On top of a fume hood, a removable sheet-steel cover hides each side of the filter column. Something on the roof must keep the cover's lower edge from moving outward. One is needed on each side, and the same part should serve both.

Sideways distances are from the hood's centre, the others forward from the rear edge of its walls.

- The roof is flat 1.5 mm steel out to 397 mm; parts can be welded to it.
- The cover's outer face is at 390 mm. Its lower edge stands on the roof from 14 to 36 and from 406 to 428 mm. Between these is an opening 17 mm high.
- A wire bundle lies on the roof, up to 368 mm from the centre. It comes up through a grommet, 16 mm across, at (368, 24).
- The cover is lifted in and out by hand; allow a 50 N outward pull.

A low fence welded to the roof does this, and an angle with one bend is the simplest fence. It is laser-cut from 1.5 mm galvanised steel, like the roof, so the two can be spot-welded and coated together.

The foot is 24 mm wide and runs inward, under the cover's opening. It is only 300 mm long, which keeps it clear of the grommet and of the places where the cover stands.

The upright is 20 mm high, 3 mm more than the opening, so it backs the cover's sheet along the way. It is 382 mm long and at the rear also stands beside the cover's leg. Its inner face is 2.5 mm outside the cover, enough to drop the cover in by hand. A 50 N pull near its top bends the foot's edge with about 50 × 18 / (300 × 1.5² / 6) = 8 MPa.

The upright's corners are rounded, and it has two 3 mm holes near each end. The part is symmetrical, so it fits both sides.

CAD program (OpenSCAD, mm):

```openscad
// Cover rail. The origin is on the roof, at the upright's outer face and midway along it:
// 394 from the hood's centre and 193 forward of the walls' rear edge. x points outward, z up.

$fn = 96;

STEEL = 1.5;
RAIL_L = 382;
RAIL_H = 20;
RAIL_FOOT = [24, 300];

function arc(centre, r, from, to, steps = 24) =
    [for (i = [0:steps])
        let (a = from + (to - from) * i / steps)
        centre + r * [cos(a), sin(a)]];

// The section of bent sheet: a foot along -x and an upright along y.
module folded(foot, height, t = STEEL) {
    bend = [-2 * t, 2 * t];
    polygon(concat(
        [[-foot, 0]],
        arc(bend, 2 * t, 270, 360),
        [[0, height], [-t, height]],
        arc(bend, t, 360, 270),
        [[-foot, t]]
    ));
}

module upright() {
    difference() {
        offset(r = 2) offset(delta = -2)
            translate([-RAIL_L / 2, 2 * STEEL + 1])
                square([RAIL_L, RAIL_H - 2 * STEEL - 1]);
        for (x = [-1, 1], y = [-1, 1])
            translate([x * (RAIL_L - 16) / 2, RAIL_H - 8 + y * 3])
                circle(1.5);
    }
}

module rail() {
    rotate([90, 0, 0])
        linear_extrude(RAIL_FOOT[1], center = true)
            folded(RAIL_FOOT[0], RAIL_H);
    translate([-STEEL, 0, 0])
        rotate([90, 0, 90])
            linear_extrude(STEEL)
                upright();
}

rail();
```
